Two air valves on the side of a robot's tool-changing plate need shielding from weld spatter. Datum: x outward from the plate's side, y from the valve module's centre, heights from the plate's tool face.

- Manifold under the valves: x 0 to 67, y ±58, heights −58 to −38.
- Valves and coils: within y ±57.5, up to −14; screw heads up to −11, as far out as x = 44.
- Plate: a pocket 4 mm deep, 78.4 mm wide, reaching to x = −18.7, with 9.7 mm corners. In it are M4 threads at x = −8.5, y ±31.5, for button heads 2.2 mm high.
- Manifold's end: M5 threads at y ±20, height −44.
- Nothing may rise above height 0; the tool lands 0.5 mm higher.
- Removable for valve service; 300 a year.

Spatter and frequent removal suit stainless sheet: 304, 1.5 mm thick, laser cut, bent and brushed. No forming tool is needed for 300 a year.

A tab 77 mm wide lies in the plate's pocket. With 1.5 mm of sheet and a 2.2 mm screw head on its floor at −4, the top ends at −0.3, clear of the tool. From there the roof falls at 5 degrees to −9.8 at the manifold's end. It still passes about 3 mm above the outermost valve screws.

Two side flaps and an end flap reach down to −58, so the manifold closes the box from below. The sides are 117 mm apart inside, 0.5 mm a side over the manifold. The end flap has 6 mm holes for the M5 screws, which leaves play for bending errors. All bends share a 1.5 mm radius, with 1 mm reliefs at the corners so that the folds do not tear.

CAD program (FreeCAD, mm):

```python
"""Valve cover.

Here x and y are counted from the plate's centre: the plate's side is at x = 140, the valve module's centre at y = -4.5.
Heights are counted from the tool face.
"""

import FreeCAD as App
import Part
from FreeCAD import Vector
from math import cos, radians, sin, tan

HALF = 140
BODY_T = 70
CLEAR = {3: 3.4, 4: 4.5, 5: 5.5, 6: 6.6}
MODULE_Z = -58
HOOD_Y, HOOD_W, HOOD_X, HOOD_SLOPE, SHEET_T, BEND_R, RELIEF = -4.5, 120, 207, 5, 1.5, 1.5, 1
TAB_X = 122
TAB_W = 77
TAB_R = 9
TAB_Z = -4
KINK_X = HALF + 0.5
TAB_SCREWS = [(131.5, HOOD_Y + y) for y in (-31.5, 31.5)]
HOOD_SCREWS, HOOD_HOLE = [(HOOD_Y + y, -44) for y in (-20, 20)], 6
X, Y, Z = Vector(1, 0, 0), Vector(0, 1, 0), Vector(0, 0, 1)

ROOF = App.Placement(Vector(KINK_X, HOOD_Y, TAB_Z), App.Rotation(Y, HOOD_SLOPE))  # the valve cover's underside
ROOF_L = (HOOD_X - KINK_X) / cos(radians(HOOD_SLOPE))
EAVE_Z = ROOF.multVec(Vector(ROOF_L, 0, 0)).z
ROOF_HALF = HOOD_W / 2 - SHEET_T - BEND_R
FOLD_END = ROOF_L - BEND_R - RELIEF
END_HALF = HOOD_W / 2 - SHEET_T - 0.5


def bend(centre, across, r, start, end):
    """An arc in the upright plane along across, its angles in degrees up from there."""
    angles = [radians(a) for a in (start, (start + end) / 2, end)]
    return Part.Arc(*[centre + across * (r * cos(a)) + Z * (r * sin(a)) for a in angles])


def hood_block(r):
    """All that lies below the tab and roof and behind the end flap, with bends of radius r."""
    y = HOOD_Y - ROOF_HALF
    slope = 90 - HOOD_SLOPE
    kink_centre = Vector(KINK_X - BEND_R * tan(radians(HOOD_SLOPE / 2)), y, TAB_Z - BEND_R)
    eave_centre = Vector(HOOD_X - BEND_R, y, EAVE_Z - BEND_R * tan(radians(slope / 2)))
    kink = bend(kink_centre, X, r, 90, slope)
    eave = bend(eave_centre, X, r, slope, 0)
    corner = Vector(TAB_X, y, MODULE_Z)
    tab_end = Vector(TAB_X, y, kink.StartPoint.z)
    flap_end = Vector(eave.EndPoint.x, y, MODULE_Z)
    wire = Part.Wire([
        Part.makeLine(corner, tab_end),
        Part.makeLine(tab_end, kink.StartPoint),
        kink.toShape(),
        Part.makeLine(kink.EndPoint, eave.StartPoint),
        eave.toShape(),
        Part.makeLine(eave.EndPoint, flap_end),
        Part.makeLine(flap_end, corner),
    ])
    return Part.Face(wire).extrude(Y * (2 * ROOF_HALF))


def fold_block(r):
    """Half a slot along the roof, in the roof's own frame, with ends of radius r."""
    left = bend(Vector(RELIEF, -ROOF_HALF, -BEND_R), Y, r, 180, 90)
    right = bend(Vector(RELIEF, ROOF_HALF, -BEND_R), Y, r, 90, 0)
    wire = Part.Wire([
        left.toShape(),
        Part.makeLine(left.EndPoint, right.StartPoint),
        right.toShape(),
        Part.makeLine(right.EndPoint, left.StartPoint),
    ])
    return Part.Face(wire).extrude(X * (FOLD_END - RELIEF))


def cheek_corners():
    """A side flap of the valve cover, from the outer end of its fold round to the inner one."""
    outer, inner = (ROOF.multVec(Vector(u, 0, -BEND_R)) for u in (FOLD_END, RELIEF))
    end, step = HOOD_X + SHEET_T, outer.z - RELIEF
    return [(outer.x, outer.z), (outer.x, step), (end, step), (end, MODULE_Z), (inner.x, MODULE_Z), (inner.x, inner.z)]


# tab, roof and end flap
cover = hood_block(BEND_R + SHEET_T).cut(hood_block(BEND_R))
tab = Part.makeBox(TAB_W, TAB_W, BODY_T, Vector(TAB_X, HOOD_Y - TAB_W / 2, -BODY_T))
tab = tab.makeFillet(TAB_R, [e for e in tab.Edges if e.BoundBox.ZLength > BODY_T / 2 and e.CenterOfMass.x < TAB_X + 1])
roof = Part.makeBox(HOOD_W, HOOD_W, BODY_T, Vector(KINK_X + RELIEF, HOOD_Y - HOOD_W / 2, -BODY_T))
cover = cover.common(tab.fuse(roof).removeSplitter())
end_flap = Part.makeBox(
    SHEET_T, 2 * END_HALF, EAVE_Z - BEND_R - RELIEF - MODULE_Z, Vector(HOOD_X, HOOD_Y - END_HALF, MODULE_Z)
)
cover = cover.fuse(end_flap).removeSplitter()

# side flaps
folds = fold_block(BEND_R + SHEET_T).cut(fold_block(BEND_R))
cover = cover.fuse(folds.transformed(ROOF.toMatrix())).removeSplitter()
for y in (HOOD_Y - HOOD_W / 2, HOOD_Y + HOOD_W / 2 - SHEET_T):
    points = [Vector(x, y, z) for x, z in cheek_corners()]
    cheek = Part.Face(Part.makePolygon(points + points[:1])).extrude(Y * SHEET_T)
    cover = cover.fuse(cheek).removeSplitter()

holes = [Part.makeCylinder(CLEAR[4] / 2, -TAB_Z, Vector(x, y, TAB_Z)) for x, y in TAB_SCREWS]
holes += [Part.makeCylinder(HOOD_HOLE / 2, SHEET_T, Vector(HOOD_X, y, z), X) for y, z in HOOD_SCREWS]
cover = cover.cut(holes).removeSplitter()

result = cover
Part.show(result)
```
